This cap covers the upper part of a rack ear, left and right alike, so 4,000 are needed for 2,000 disk enclosures a year. Measured from the ear's front face and the case's underside, the ear offers a strip 20 mm wide up to a height of 175.3 mm; an M6 rack screw at 110.4 mm, 1.25 mm outside the strip's middle, needs 7 mm of free radius for its head, and a hinged grip below ends at 114 mm, apart from a lip that reaches up to 118 mm with its rear 15 mm ahead of the ear. Fingertips must get behind that lip, nothing but a touch loads the cap, and the plastic must be V-0.

The cap is a PC-ABS V-0 shell with 1.8 mm walls. It is the same about its middle, so one mould serves both ears. All four corners are rounded by 1.5 mm: with those on one side left sharp, the caps wouldn't match as a pair.

It starts at 114.5 mm, just above the grip's body. Up to 117.4 mm only its two side walls remain, so the rack screw's head can pass between them. The front then stands 10.4 mm off the ear, which leaves 4.6 mm under the grip's lip for fingertips. Between 128.5 and 134.5 mm it rises to 13.5 mm and stays there to the top.

Two bosses, 6 mm across at heights of 142 and 166 mm, take screws from behind the ear, so none shows. Their holes run on to the inside of the front wall. Without that, the bosses would make thick spots, which sink as they cool. The sides have 0.75° of draft.

CAD program (CadQuery, mm):

```python
"""Upper ear cap, drawn face up.

x runs from the middle of the ear's strip, y is the height over the case's underside,
and z is counted from the ear's rear face, so the ear's front face lies at z = EAR_T.
"""

import math
import cadquery as cq

EAR_T = 2.0
DRAFT = 0.75
RACK_HOLE_ZS = (94.5, 110.4)
RACK_HEAD_ROOM = 7  # round the axis of an M6 rack screw, ISO 7045
EAR_ZS = (1, 175.3)
CAP_W, CAP_FRONT = 20, 15.5
UPPER_CAP = [(114.5, 12.4), (128.5, 12.4), (134.5, CAP_FRONT), (EAR_ZS[1], CAP_FRONT)]
UPPER_CAP_SCREWS = (142, 166)
GRIP_WALL = 1.8


def tan(degrees):
    return math.tan(math.radians(degrees))


def boss(d, pilot, root, tip, depth):
    """A drafted screw boss that hangs from root to tip."""
    return (
        cq.Workplane("XZ")
        .polyline([
            (0, root),
            (d / 2 + (root - tip) * tan(1), root),
            (d / 2, tip),
            (pilot / 2, tip),
            (pilot / 2 - depth * tan(0.6), tip + depth),
            (0, tip + depth),
        ])
        .close()
        .revolve(360, (0, 0, 0), (0, 1, 0))
    )


(low, first), *steps, (high, last) = UPPER_CAP
inside, end = CAP_W - 2 * GRIP_WALL, RACK_HOLE_ZS[1] + RACK_HEAD_ROOM


def under(drop, shift):
    """The space under the cap's front, lowered by drop, with its steps shifted along the ear."""
    corners = [(z + shift, out - drop) for z, out in steps]
    body = (
        cq.Workplane("YZ")
        .polyline([(low - 1, 0), (low - 1, first - drop), *corners, (high + 1, last - drop), (high + 1, 0)])
        .close()
        .extrude(15, both=True)
    )
    for y, z in corners:
        body = body.edges(cq.selectors.NearestToPointSelector((0, y, z))).fillet(4)
    return body


cap = (
    cq.Workplane("XY", origin=(0, (low + high) / 2, EAR_T))
    .sketch()
    .rect(CAP_W, high - low)
    .vertices()
    .fillet(1.5)
    .finalize()
    .extrude(20 - EAR_T, taper=DRAFT)
    .intersect(under(0, 0))
)

# the rim of the front, without the lines across it at the steps
cap = (
    cap.edges()
    .filter(lambda e: e.Center().z > 12 and (abs(e.Center().x) > 1 or not 120 < e.Center().y < 140))
    .fillet(0.8)
)

room_low, room_high = end + GRIP_WALL, high - GRIP_WALL
room = (
    cq.Workplane("XY", origin=(0, (room_low + room_high) / 2, EAR_T))
    .rect(inside, room_high - room_low)
    .extrude(20 - EAR_T, taper=DRAFT)
    .intersect(under(GRIP_WALL, 0.7))
)
cap = cap.cut(room)

# the rack screw's way in, behind the grip's lip
more = (20 - EAR_T) * tan(DRAFT)
way_in = (
    cq.Workplane(cq.Plane(origin=(0, (low - 2 + end) / 2, 20), xDir=(1, 0, 0), normal=(0, 0, -1)))
    .rect(inside + 2 * more, end - (low - 2) + 2 * more)
    .extrude(20 - EAR_T, taper=DRAFT)
)
cap = cap.cut(way_in)

screw_boss = boss(6, 2.4, CAP_FRONT - 1, EAR_T, CAP_FRONT - GRIP_WALL - EAR_T)
for z in UPPER_CAP_SCREWS:
    cap = cap.union(screw_boss.translate((0, z, 0)))

result = cap
```
